- Carries a swivelling cable reel on a workshop wall, indoors, with occasional drips.
- Datum: the wall face and the level midway between the wall bolts.
- Wall: two M8 or M10 bolts, 125.5 mm above and below that level.
- Reel: hangs on two 10 mm pins on one upright axis, fitted from above and below. Its thrust washers, 33 mm across, end 159.5 mm above and below the level.
- The reel turns 90° each way and sweeps up to 94 mm behind the pin axis. That axis may be at most 120 mm from the wall.
- Worst load, weight and a tug on the cable together: 350 N down on the lower washer, with 280 N outward at the upper pin and 280 N toward the wall at the lower.
- 20,000 a year.

The 350 N on the lower washer bends one arm, and that settles the section. A U of 35 x 5 mm flat bar does it in one piece. At 20,000 a year it is pierced and blanked in a press, bent twice and powder coated.

The arms' inner faces are 320 mm apart, which leaves 0.5 mm at each washer. The pin axis is 108 mm from the wall, so the back's inner face is 103 mm behind it, 9 mm clear of the reel's sweep.

Each arm has two 6 mm holes 80 mm from the pin, and these make the weakest section: 350 x 80 / (23 x 5²/6) = 292 MPa. That rules out S235; S355 holds. The bends have a 7.5 mm inner radius, 1.5 thicknesses, to suit this steel.

The pin and wall holes are 10.5 mm, for 10 mm pins and M10 bolts. A 6 mm hole lies midway in the back. The arms end in a half round about the pin.

CAD program (FreeCAD, mm):

```python
"""Bracket. X runs toward the wall, whose face is at X = 233; Y runs up from the level midway between the wall bolts."""

import FreeCAD as App
import Part
from FreeCAD import Vector

BAR_W, BAR_T = 35, 5
BAR_BEND = 7.5  # 1.5 thicknesses for S355
ARM_Y, BACK_X, PIVOT_X = 160, 228, 125
WALL_HOLE, WALL_PITCH = 10.5, 251
SMALL_HOLE, ARM_HOLES = 6, (205, 8.5)


def pair(pitch, y, x=0):
    return [(x - pitch / 2, y), (x + pitch / 2, y)]


def rounded_block(x, y, radius):
    block = Part.makeBox(2 * x, 2 * y, BAR_W, Vector(-x, -y, -BAR_W / 2))
    upright = [e for e in block.Edges if abs(e.CenterOfMass.z) < 0.01]
    return block.makeFillet(radius, upright)


inside = rounded_block(BACK_X, ARM_Y, BAR_BEND)
bar = rounded_block(BACK_X + BAR_T, ARM_Y + BAR_T, BAR_BEND + BAR_T).cut(inside)

side_y = -(ARM_Y + BAR_T)
side_length = 2 * (ARM_Y + BAR_T)
end_x = BACK_X + BAR_W  # clear of the wall face
p1 = Vector(PIVOT_X, side_y, -BAR_W / 2)
p2 = Vector(end_x, side_y, -BAR_W / 2)
p3 = Vector(end_x, side_y, BAR_W / 2)
p4 = Vector(PIVOT_X, side_y, BAR_W / 2)
tip = Vector(PIVOT_X - BAR_W / 2, side_y, 0)
outline = Part.Wire([
    Part.LineSegment(p1, p2).toShape(),
    Part.LineSegment(p2, p3).toShape(),
    Part.LineSegment(p3, p4).toShape(),
    Part.Arc(p4, tip, p1).toShape(),
])
side_profile = Part.Face(outline).extrude(Vector(0, side_length, 0))

arm_holes = [
    Part.makeCylinder(d / 2, side_length, Vector(x, side_y, z), Vector(0, 1, 0))
    for x, z, d in [(PIVOT_X, 0, WALL_HOLE)]
    + [(ARM_HOLES[0], side * ARM_HOLES[1], SMALL_HOLE) for side in (1, -1)]
]

wall_holes = [  # for M10 or M8 wall bolts
    Part.makeCylinder(WALL_HOLE / 2, BAR_T, Vector(BACK_X, y, z), Vector(1, 0, 0))
    for y, z in pair(WALL_PITCH, 0)
]
wall_holes.append(
    Part.makeCylinder(SMALL_HOLE / 2, BAR_T, Vector(BACK_X, 0, 0), Vector(1, 0, 0))
)

result = bar.common(side_profile).cut(arm_holes + wall_holes).removeSplitter()
Part.show(result)
```
